Steel clamps squeeze the laminated yokes of a transformer core from both sides. The core may be earthed at one point only, and that is elsewhere, so something must keep each clamp off the yoke's steel.

Positions are from the middle of the yoke's side.

- Yoke: a flat face 970 mm long and 70 mm high. From it the faces of three limbs, each 70 mm wide, run on flush toward the coils, at the middle and 450 mm to each side.
- Clamp: a flat back 1430 mm long, reaching 60 mm toward the coils and 100 mm away from them. It may stand up to 5 mm off the yoke.
- Four glass bands cross the yoke's face at 136 and 314 mm to each side. They are 30 mm wide, 1.5 mm thick and 78 mm high there, and the clamp must not press on them.
- Load: four rods beyond the yoke's ends pull the clamps together with 3 kN each.
- It lies in mineral oil at up to 100 °C for the transformer's life.
- 800 are needed a year.

The clamp has to press on the yoke without touching it electrically. Pressboard insulates, soaks up oil and keeps its strength in it. The part is flat, so it is simply cut from sheet.

At 3 mm it is twice as thick as the glass bands, and the clamp clears them by 1.5 mm. Four windows of 36 x 80 mm let the bands through with 3 mm at each side and 1 mm above and below. Without them the liner would ride on the bands and leave the yoke's sheets loose between.

The sheet is 980 x 110 mm. That covers the yoke's face with 5 mm to spare at each end and 20 mm above and below, so a clamp that sits a little off its place still doesn't touch the yoke. Toward the coils the clamp reaches 60 mm and the liner 55, so the clamp's last 5 mm lies over bare steel where it crosses the three limbs. The liner holds it 3 mm off them, with oil between.

Pressure is low: 4 × 3000 N over 70 × (970 - 4 × 36) mm² averages 0.2 MPa.

The part in OpenSCAD (millimetres):

```openscad
// Clamp liner. Its windows clear the yoke bands.

$fn = 96;

PACKETS = [[240, 70], [220, 118], [200, 150], [170, 182], [140, 206], [110, 224], [70, 240]];  // strip width, stack over it
YOKE_H = PACKETS[0][0];
LIMB_PITCH = 450;
BAND_W = 30;
YOKE_BAND_PITCH = LIMB_PITCH - YOKE_H - BAND_W - 2;  // two bands between each pair of neighbouring limbs, close to the limbs
LINER_L = 980;
LINER_H = 110;
LINER_T = 3;
LINER_WINDOW_W = 36;
LINER_WINDOW_H = 80;

// Evenly spaced places about zero.
function row(count, pitch) = [for (k = [0 : count - 1]) (k - (count - 1) / 2) * pitch];

YOKE_BAND_XS = [for (x = row(2, LIMB_PITCH), dx = row(2, YOKE_BAND_PITCH)) x + dx];

linear_extrude(LINER_T)
    difference() {
        square([LINER_L, LINER_H], center = true);
        for (x = YOKE_BAND_XS)
            translate([x, 0])
                square([LINER_WINDOW_W, LINER_WINDOW_H], center = true);
    }
```
